A spring lifts each finger of a hand that can't open by itself. This piece carries the finger and hangs on the spring's lower end.

Measured from the cross rivet that joins it to the spring:
- Rivet: 3 mm, through a sleeve 4.5 mm across and 7 mm long. The spring's end loop hangs on the sleeve.
- Spring: 6.5 mm outside. Its coils begin about 3 mm above the rivet.
- Finger: up to 17 mm across at the joint, its middle 17.5 mm below the rivet. It slips in from the end.
- Pull: 1 N at rest for hours, up to 3 N in a grip. Pressure at rest should stay under 4 kPa.
- Against the skin all day, with sweat; it bends with every grip.
- 12,000 a year, with no money for press tools.

Pressure at rest sets the width. A band 22 mm wide under a 17 mm finger spreads 1 N over 374 mm², or 2.7 kPa. Leather 1 mm thick is soft at the edges, takes repeated bending and needs no hem. One flat piece is laser-cut with both rivet holes and folded into a loop, about 93 mm long before folding.

The loop is formed for 19 mm, so a 17 mm joint slips through. Above the finger the two ends come together as flat cheeks, 7 mm apart to match the sleeve. The spring's coils reach down between the cheeks, and at 6.5 mm they fit.

The cheeks rise 12 mm above the rivet and end in a round tip of 8 mm radius, so no corner catches on clothing. From there the outline widens to 29 mm at the shoulders, 11 mm below the rivet, and narrows again to the band. The 3.2 mm holes clear the 3 mm rivet.

CAD program (FreeCAD, mm):

```python
"""Sling."""

import FreeCAD as App
import Part
from FreeCAD import Vector
from math import acos, asin, atan2, cos, degrees, hypot, radians, sin, sqrt

SLING_T, SLING_W, SLING_BAND, SLING_GAP, SLING_TIP_R, SLING_TOP = 1, 29, 22, 7, 8, 12
SLING_KNEE, SLING_BEND_R = 4, 3
FINGER = (19, 17.5, 11)
RIVET_HOLE = 3.2


def way(angle):
    return Vector(cos(radians(angle)), sin(radians(angle)), 0)


def belt(rolls):
    """A strip drawn taut over rolls (x, y, radius of its middle; negative turns right, 0 is an end): its start, heading and runs (straight, angle, radius)."""
    lines = []
    for (x0, y0, r0), (x1, y1, r1) in zip(rolls, rolls[1:]):
        apart = hypot(x1 - x0, y1 - y0)
        lines.append((degrees(atan2(y1 - y0, x1 - x0) - asin((r1 - r0) / apart)), sqrt(apart**2 - (r1 - r0) ** 2)))
    runs = [(length, (after - heading) % (360 if r > 0 else -360), abs(r)) for (heading, length), (after, _), (_, _, r) in zip(lines, lines[1:], rolls[1:])]
    return rolls[0][:2], lines[0][0], [*runs, (lines[-1][1], 0, 0)]


def strip(start, heading, runs, thick):
    """The side view of a bent strip."""
    at, edges = Vector(*start, 0), []
    across = lambda point, angle: [point + way(angle + 90) * (side * thick / 2) for side in (1, -1)]
    edges.append(Part.makeLine(*across(at, heading)))
    for length, angle, radius in runs:
        if length:
            end = at + way(heading) * length
            edges += map(Part.makeLine, across(at, heading), across(end, heading))
            at = end
        if angle:
            inward = radius if angle > 0 else -radius
            centre = at + way(heading + 90) * inward
            stations = [across(centre - way(a + 90) * inward, a) for a in (heading, heading + angle / 2, heading + angle)]
            edges += [Part.Arc(*points).toShape() for points in zip(*stations)]
            heading += angle
            at = centre - way(heading + 90) * inward
    edges.append(Part.makeLine(*across(at, heading)))
    return Part.Face(Part.Wire(Part.sortEdges(edges)[0]))


def sling_path(digit):
    across, down, _ = digit
    cheek, knee = (SLING_GAP + SLING_T) / 2, SLING_BEND_R + SLING_T / 2
    return belt([(-cheek, SLING_TOP, 0), (-cheek - knee, -SLING_KNEE, -knee), (0, -down, (across + SLING_T) / 2), (cheek + knee, -SLING_KNEE, -knee), (cheek, SLING_TOP, 0)])


def sling_waist(digit):
    """How far under the rivet the sling's edges have closed in to the band's width."""
    across, down, _ = digit
    return down + across / 2 + SLING_T + 0.5


def sling_front(digit):
    """Seen along the rivet: a round tip that widens to the shoulders, and narrows again under the digit."""
    centre = Vector(0, SLING_TOP - SLING_TIP_R, 0)
    corner = Vector(SLING_W / 2, -digit[2], 0)
    reach = corner - centre
    touch = centre + way(degrees(atan2(reach.y, reach.x) + acos(SLING_TIP_R / reach.Length))) * SLING_TIP_R
    touch_left = Vector(-touch.x, touch.y, 0)
    waist = [Vector(side * SLING_BAND / 2, -sling_waist(digit), 0) for side in (-1, 1)]
    sides = Part.makePolygon([touch_left, Vector(-corner.x, corner.y, 0), *waist, corner, touch])
    tip = Part.Arc(touch, Vector(0, SLING_TOP, 0), touch_left).toShape()
    return Part.Face(Part.Wire([*sides.Edges, tip]))


digit = FINGER

sling = strip(*sling_path(digit), SLING_T).extrude(Vector(0, 0, 2 * SLING_W))
sling.Placement = App.Placement(Vector(-SLING_W, 0, 0), App.Rotation(Vector(1, 1, 1), 120))

front = sling_front(digit).extrude(Vector(0, 0, 2 * SLING_W))
front.Placement = App.Placement(Vector(0, SLING_W, 0), App.Rotation(Vector(1, 0, 0), 90))

rivet_hole = Part.makeCylinder(RIVET_HOLE / 2, 2 * SLING_W, Vector(0, -SLING_W, 0), Vector(0, 1, 0))

result = sling.common(front).cut(rivet_hole)
Part.show(result)
```
